The steel front of an induction heater's cabinet has a window of 159 x 125 mm, which a plate behind it must close while holding the connectors to the output head. From the window's centre, in mm with x to the right and y up, M5 screws through the front lie at (±86, ±42), two power sockets with 27 mm threads and horizontal keys, 32.2 across and 4 wide, at (±26, -2.5), a hose union with a 20 mm thread at (-60.5, 38), an appliance outlet with a 32.1 x 24.4 body and M3 screws 40 apart at (52, 40.5), and an M5 earth stud at (86, 0). One socket sends out 50 A at 30 to 80 kHz and the other takes it back, their plugs lock with a twist, the front is flat over 192 mm behind, and 1,000 a year serve in dry workshops.

Each power socket passes a single conductor with 50 A at 30 kHz or more. Steel round such a hole heats in the conductor's field, so this plate is aluminium, and the front can stay steel. I estimate 0.3 W in the plate against at least 9 W in a steel one, still to be tested.

It is a flat 1.2 mm sheet of 187 x 139 mm, punched and powder coated. It overlaps the window by 14 mm at the sides, where the four screws and the earth stud sit, and by 7 mm above and below. The front's rim backs it against a pull on the cables, but a push on a plug bends it away from the rim, and only the four screws hold it. Reckoned as a strip 110 mm wide, hinged at screws 172 mm apart, it gives by about 4 mm under 50 N on one socket. The stress is then about 75 MPa, under half the yield point of 5052-H32 sheet, so it springs back and needs no flanges.

The socket holes are 27.3 mm, each with a slot of 32.5 x 4.3 mm across it. The socket's keys sit in that slot and take the plug's twist, which a round hole would leave to the friction of the nut.

The outlet's opening of 32.5 x 24.8 mm leaves 0.2 mm all round.

The part in CadQuery (millimetres):

```python
"""Connector plate. Its front face lies at z = 0; x runs to the right and y up from the middle of the cabinet's lower edge, so the window's centre lies at (0, 88.5)."""

import cadquery as cq

CLEAR = {3: 3.4, 4: 4.5, 5: 5.5, 6: 6.6, 8: 9}
NECK_HOLE = {6: 6.2, 8: 8.2, 12: 12.2, 16: 16.2, 20: 20.3, 25: 25.3, 27: 27.3}  # for the threaded necks of switches and sockets
EARTH_STUD_D = 5
CAB_T = 1.2
PORT_Z = 88.5
PORT_PLATE = (187, 139)
PORT_SCREWS = [(x, PORT_Z + z) for z in (-42, 42) for x in (-86, 86)]
PORT_EARTH_AT = (PORT_SCREWS[1][0], PORT_Z)  # behind the front panel's rim
CAB_WATER_AT, CAB_APPLIANCE_AT, CAB_SOCKETS = (-60.5, 126.5), (52, 129), [(-26, 86), (26, 86)]
SOCKET_THREAD = 27
KEY_SLOT = (32.5, 4.3)
OUTLET_CUT = (32.5, 24.8)
APPLIANCE_SCREWS = 40
PUSH_THREAD = 20


def pair(spot, apart):
    return [(spot[0] + way * apart / 2, spot[1]) for way in (-1, 1)]


plate = (
    cq.Workplane("XY")
    .center(0, PORT_Z)
    .rect(*PORT_PLATE)
    .extrude(-CAB_T)
    .edges("|Z")
    .fillet(2)
)

plate = (
    plate.faces(">Z")
    .workplane(origin=(0, 0, 0))
    .pushPoints(CAB_SOCKETS)
    .hole(NECK_HOLE[SOCKET_THREAD])
    .pushPoints(CAB_SOCKETS)
    .rect(*KEY_SLOT)
    .cutThruAll()
    .pushPoints([CAB_WATER_AT])
    .hole(NECK_HOLE[PUSH_THREAD])
    .pushPoints([CAB_APPLIANCE_AT])
    .rect(*OUTLET_CUT)
    .cutThruAll()
    .pushPoints(PORT_SCREWS)
    .hole(CLEAR[5])
    .pushPoints([PORT_EARTH_AT])
    .hole(EARTH_STUD_D)
    .pushPoints(pair(CAB_APPLIANCE_AT, APPLIANCE_SCREWS))
    .hole(CLEAR[3])
)

result = plate
```
